Anyone must be able to stop the mower with a slap of the hand. This is the red button they hit. Datum: the lid's top face, at the button's centre; heights upward.

- Console well round it: 69.6 × 48.6 mm, narrowing upward by 0.8 degrees. Its lower edge, at 7 mm, is the upper stop.
- Four lower stops at 2 mm, 35 mm to each side and 12 mm fore and aft.
- Console surface: 24 mm high at the centre, rising 7 degrees to the rear.
- Two springs, 10 mm outside, 21 mm to each side, standing on the lid. They're 20 mm long at rest and push 9 N together.
- Switch plunger, 8 mm across, at the centre: its top is held at 11 mm. It trips 1 mm lower and has 3.5 mm left.
- Room below the well: 80 × 62 mm.
- 250 N slaps; sun, rain; 20,000 a year.

A slap may land on any corner, so the button has to travel straight enough and then rest on something solid, not on the switch. I make it a hollow block in red ASA, which keeps its colour outdoors.

It's about 68 × 47 mm and stands 11 mm proud of the console, with a top parallel to it. That leaves 0.4 mm to the well on each side. A 2 mm collar, 75 × 54 mm, catches under the well at rest. Its underside is then 5 mm up, so the travel to the lower stops is 3 mm: the switch trips after 1 mm and has 0.5 mm left at the stops. A bare top would use that up: 250 N from the heel of a hand in the middle, on a patch some 30 mm across, bows 2.4 mm of ASA by about 0.9 mm, and the plunger bottoms. So the fore-and-aft rib over the plunger runs on to the front and rear walls, 22 mm deep under the middle of the top. Over its span of 43 mm, rib and top together (about 4500 mm⁴, at 2200 MPa) bend by 0.03 mm and shear by 0.05 mm; the front and rear walls, with 125 N each, sag by another 0.08 mm between the side walls. That makes 0.16 mm, and leaves the switch 0.3 mm. The stops lie at the foot of the side walls, which take the 250 N straight down: about 63 N each if it lands in the middle, and most of it on one stop if it lands on a corner.

Inside, two bosses hold the springs in 10.8 mm sockets, 3 mm deep. A cross of ribs, 1.9 mm thick at the top and 1.5 mm at the tip, reaches down to the plunger; a solid finger would leave a deep sink mark on top. The ribs, at 0.8 of the top's thickness, and the bosses' 2.5 mm walls still leave faint ones, the long rib on the front and rear walls too, which a fine texture in the mould must hide. All of it draws downward, and the mould parts at the collar.

The model, in build123d:

```python
"""Stop button. The origin is on the ground under the rear axle, 230 below the brief's datum and 17 ahead of it; +X is the mower's left, -Y is ahead."""

import math
from build123d import *

def both(points):
    """Places on the left side and their mirror images."""
    return [(side * p[0], *p[1:]) for p in points for side in ((1, -1) if abs(p[0]) > 1e-6 else (1,))]


CONSOLE_TOP, CONSOLE_SLOPE = 252, 7  # height above the ground, taken at the axle (y = 0); degrees
STOP_W = 68
STOP_L = 47
STOP_Y = 17
STOP_RISE = 11
STOP_COLLAR_Z = 237
STOP_SPRING_X = 21
STOP_SPRING_D = 10
STOP_SPRING_LEN = 20
HOOD_TOP = 230
BOTTOM = (Align.CENTER, Align.CENTER, Align.MIN)
CUT = Mode.SUBTRACT


def lean(height, degrees):
    return abs(height) * math.tan(math.radians(degrees))


def level(z):
    return Plane.XY.offset(z)


def outline(points, plane=Plane.XY, radius=0):
    """A polygon on a plane, its corners rounded if a radius is given."""
    with BuildSketch(plane) as sketch:
        with BuildLine():
            Polyline(*points, close=True)
        make_face()
        if radius:
            fillet(sketch.vertices(), radius)
    return sketch.sketch


def tablet(width, length, radius, plane=Plane.XY, at=(0, 0)):
    with BuildSketch(plane) as sketch, Locations(at):
        RectangleRounded(width, length, radius)
    return sketch.sketch


def peg(d, root, tip, draft=1.0, mode=Mode.ADD):
    """A boss or hole at the current places: d across at the height root, narrowing toward the height tip."""
    with Locations(Location((0, 0, root), (0 if tip > root else 180, 0, 0))):
        if draft:
            Cone(d / 2, d / 2 - lean(tip - root, draft), abs(tip - root), align=BOTTOM, mode=mode)
        else:
            Cylinder(d / 2, abs(tip - root), align=BOTTOM, mode=mode)


def web(a, b, thick, root, tip, draft=0.6, mode=Mode.ADD):
    """A straight rib from a to b in plan, thick at the height root and thinner toward the height tip."""
    run = Vector(*b) - Vector(*a)
    thin = thick - 2 * lean(tip - root, draft)
    across = Plane(Vector(*a), x_dir=(-run.Y, run.X, 0), z_dir=run)
    return extrude(outline([(-thick / 2, root), (thick / 2, root), (thin / 2, tip), (-thin / 2, tip)], across), run.length, dir=run.normalized(), mode=mode)


CONSOLE_FACE = Plane((0, 0, CONSOLE_TOP), x_dir=(1, 0, 0), z_dir=(0, -math.sin(math.radians(CONSOLE_SLOPE)), math.cos(math.radians(CONSOLE_SLOPE))))


def sloped_block(width, length, radius, y, foot, rise, draft):
    """A drafted block from the height foot up to a face that lies rise above the console's."""
    with BuildPart() as block:
        extrude(tablet(width, length, radius, level(foot), (0, y)), 60, taper=draft)
        split(bisect_by=CONSOLE_FACE.offset(rise), keep=Keep.BOTTOM)
    return block.part


SWITCH_TIP = HOOD_TOP + 11

foot = STOP_COLLAR_Z - 2
with BuildPart() as room:
    add(sloped_block(STOP_W - 4, STOP_L - 4, 3.5, STOP_Y, foot - 1, STOP_RISE - 2.4, 0.8))
    with Locations(*both([(STOP_SPRING_X, STOP_Y)])):  # spring seats and the finger on the switch
        peg(STOP_SPRING_D + 3, 275, HOOD_TOP + STOP_SPRING_LEN - 3, 0.6, CUT)
        peg(STOP_SPRING_D + 0.8, HOOD_TOP + STOP_SPRING_LEN - 4, HOOD_TOP + STOP_SPRING_LEN, 0.6)
        peg(STOP_SPRING_D - 2, HOOD_TOP + STOP_SPRING_LEN, 262, 0.6)
    web((-5, STOP_Y), (5, STOP_Y), 2.2, 275, SWITCH_TIP, mode=CUT)
    web((0, STOP_Y - STOP_L / 2), (0, STOP_Y + STOP_L / 2), 2.2, 275, SWITCH_TIP, mode=CUT)  # from wall to wall, to carry the top
with BuildPart() as button:
    add(sloped_block(STOP_W + 0.8, STOP_L + 0.8, 6, STOP_Y, foot, STOP_RISE, 0.8))
    fillet(button.faces().sort_by(Axis.Z)[-1].edges(), 2)
    extrude(tablet(STOP_W + 7, STOP_L + 7, 9, level(foot), (0, STOP_Y)), 2)
    add(room.part, mode=CUT)

result = button.part
```
